Two insulating posts, side by side at 90 mm pitch, carry the neutral busbar of a 480 V transfer switch and hold its back face 60 mm in front of an upright, earthed steel panel. Each end of a post holds a hexagonal brass insert, flush with the end, 17 mm across flats, 25 mm long and grooved round its middle, for the M10 fasteners of panel and busbar; busbar, lugs and cables weigh up to 250 N together, centred 115 mm from the panel. The cabinet stands outdoors, so dew and dust settle on the posts, yet at least 50.8 mm of surface must part busbar and panel, and we need 600 posts a year.

The post has to carry weight sideways and keep a long surface between busbar and panel when it is damp. I cast it in epoxy under vacuum, which draws out bubbles, in a split mould whose end plates hold the inserts. The resin fills their grooves and closes round their flats, so nothing has to be glued in.

A plain post would offer 60 mm of surface. Three ribs, 48 mm across on a 36 mm body, bring that to about 80 mm, as a reserve for dirt. They taper from 9 mm at the root to 5 mm at the tip, so they leave the mould easily.

Between the inserts 60 - 2 x 25 = 10 mm of solid epoxy remains. At the panel, the ring round the insert has a section modulus of about 4,180 mm³, so half the weight gives 125 x 115 / 4,180 = 3.4 MPa. Short-circuit forces are to be tested.

The model, in CadQuery:

```python
"""Insulator. A ribbed post, cast round an insert at each end."""

import math

import cadquery as cq

INSULATOR_H = 60
INSULATOR_D = 36
RIB_D = 48
RIB_ROOT = 9
RIB_TIP = 5
RIB_PITCH = 16
INSERT_AF = 17
INSERT_L = 25
INSERT_GROOVE = (15, 10, 14)


def insert_blank():
    """The hexagon holds it against the bolt's torque, and the groove against its pull."""
    root, start, end = INSERT_GROOVE
    groove = (
        cq.Workplane("XY", origin=(0, 0, start))
        .circle(INSERT_AF)
        .circle(root / 2)
        .extrude(end - start)
    )
    return (
        cq.Workplane("XY")
        .polygon(6, INSERT_AF / math.cos(math.pi / 6))
        .extrude(INSERT_L)
        .cut(groove)
    )


r, tip = INSULATOR_D / 2, RIB_D / 2
rib = [(r, -RIB_ROOT / 2), (tip, -RIB_TIP / 2), (tip, RIB_TIP / 2), (r, RIB_ROOT / 2)]
ribs = [(x, INSULATOR_H / 2 + k * RIB_PITCH + z) for k in (-1, 0, 1) for x, z in rib]
profile = (
    cq.Sketch()
    .polygon([(0, 0), (r, 0), *ribs, (r, INSULATOR_H), (0, INSULATOR_H), (0, 0)])
    .vertices("not (<Y or >Y)")
    .fillet(2)
    .reset()
    .vertices("(<Y or >Y) and (not <X)")
    .fillet(1)
    .reset()
)
post = cq.Workplane("XZ").placeSketch(profile).revolve(360, (0, 0, 0), (0, 1, 0))

bottom = insert_blank()
top = bottom.rotate((0, 0, 0), (1, 0, 0), 180).translate((0, 0, INSULATOR_H))

result = post.cut(bottom).cut(top)
```
